The right wall of a benchtop coating machine's cabinet, 1.5 mm mild steel, has an opening 485 mm long and 195 mm high through which the electrics are wired and serviced; this part carries the removable 1.1 kg steel panel that closes it, flush with the wall's outside and earthed through its screws. Measured from the opening's lower front corner, the 1.5 mm panel has 4.5 mm holes for M4 screws at 7, 242.5 and 478 mm along and at 7 and 188 mm up, while two 20 mm square beams have to reach the wall's inner face with their centres 87 and 431 mm along and their undersides 201.5 mm up. As much of the opening as possible should stay free for hands; we build 40 machines a year, with one of these in each.

A flush panel needs a seat one sheet thickness behind the wall's outside, and hands need the middle. That gives a flat ring, laser-cut from 1.5 mm DC01 and spot-welded behind the wall. It laps 12 mm onto the wall for the welds and stands 16 mm into the opening as a ledge, which leaves 453 × 163 mm clear.

An M4 thread cut in this sheet would have only 1.5/0.7 = 2.1 turns. Six 5.4 mm holes therefore take pressed-in clinch nuts. Their centres lie 9 mm from the ledge's inner edge, so a nut 7.9 mm wide keeps 5 mm of sheet beside it.

Two notches in the upper edge, 21 mm wide and 6 mm deep, let the beams through to the wall with 0.5 mm of play; half the lap remains below them. The ring is powder-coated with the welded shell. The nuts are plugged meanwhile, so that their bare threads can earth the panel.

The part in FreeCAD (millimetres):

```python
"""Right panel frame. x runs to the rear, y up and z outward; the opening's lower front corner is at x = -259, y = 57."""

import FreeCAD as App
import Part
from FreeCAD import Vector

CLINCH_HOLE = 5.4
SHEET = 1.5
DECK = 280
PANEL_FRONT, PANEL_BOTTOM, PANEL_TOP = -259, 57, 252
PANEL_REAR = {-1: 124, 1: 226}  # left, right
PANEL_MARGIN = 7
FRAME_LAP, FRAME_LEDGE = 12, 16
BEAM, BEAM_Y = 20, 172


def panel_screws(side):
    front, rear = PANEL_FRONT + PANEL_MARGIN, PANEL_REAR[side] - PANEL_MARGIN
    return [(y, z) for y in (front, (front + rear) / 2, rear) for z in (PANEL_BOTTOM + PANEL_MARGIN, PANEL_TOP - PANEL_MARGIN)]


def slab(size, radius, x, y):
    length, width = size
    box = Part.makeBox(length, width, SHEET, Vector(x - length / 2, y - width / 2, 0))
    corners = [e for e in box.Edges if abs(e.Vertexes[0].Z - e.Vertexes[-1].Z) > SHEET / 2]
    return box.makeFillet(radius, corners)


def panel_opening(side, grown, radius):
    size = (PANEL_REAR[side] - PANEL_FRONT + 2 * grown, PANEL_TOP - PANEL_BOTTOM + 2 * grown)
    return slab(size, radius, (PANEL_FRONT + PANEL_REAR[side]) / 2, (PANEL_BOTTOM + PANEL_TOP) / 2)


side = 1

frame = panel_opening(side, FRAME_LAP, 5)
frame = frame.cut(panel_opening(side, -FRAME_LEDGE, 8))
for x, y in panel_screws(side):
    frame = frame.cut(Part.makeCylinder(CLINCH_HOLE / 2, SHEET, Vector(x, y, 0)))
for y in (-BEAM_Y, BEAM_Y):
    frame = frame.cut(slab((BEAM + 1, BEAM + 1), 1, y, DECK - SHEET - BEAM / 2))

result = frame
Part.show(result)
```
